As a vehicle lift comes down, the tips of its hanging ramps touch the floor first and must run outward over wet, gritty concrete. Two rollers carry each tip of a ramp that weighs about 60 kg, so each sees roughly 150 N. A roller turns on a 12 mm steel pin between two plates whose faces are 159 mm apart and whose ends are rounded to 13 mm radius about the pin's 12.5 mm holes. Once the ramp is down, the holes' axis is 16 mm above the floor, and the roller must then hang free, because wheels of 44 kN drive over the ramp. The lifts need 600 rollers a year, and nobody will grease them.

The load is small, while water, salt and the lack of grease decide the material. Acetal runs dry on a steel pin, doesn't rust and is kind to the floor. The roller is turned from bar and drilled through.

Its diameter has a narrow window. The pin can shift 0.25 mm up or down in the plates' holes, and the roller as much again on the pin. So it must exceed 27 mm to stand proud of the plates beside it under load and stay under 31 mm to be free of the floor when the ramp is down. At 30 mm its rim stands 1.5 mm proud of the plates under load and hangs 0.5 mm off the floor.

A length of 157 mm nearly fills the gap, with 2 mm of end play, so grit can't wedge a short roller askew and the floor sees a wide, soft contact. The 12.5 mm bore gives 0.5 mm of play on the pin. Both rims have a 0.5 mm chamfer.

The part in FreeCAD (millimetres):

```python
"""Ramp roller."""

import FreeCAD as App
import Part
from FreeCAD import Vector

ROLLER_PIN = 12
ROLLER_D = 30
PLAY = 0.5  # pins keep the size of their bright bar, and their holes are this much larger
KNUCKLE_L = 155
RAMP_ROLLER_L = KNUCKLE_L + 2
d = ROLLER_D
bore = ROLLER_PIN + PLAY
length = RAMP_ROLLER_L
edge = 0.5

roller = Part.makeCylinder(d / 2, length)
rims = [e for e in roller.Edges if isinstance(e.Curve, Part.Circle)]
roller = roller.makeChamfer(edge, rims)

result = roller.cut(Part.makeCylinder(bore / 2, length + 2, Vector(0, 0, -1)))
Part.show(result)
```
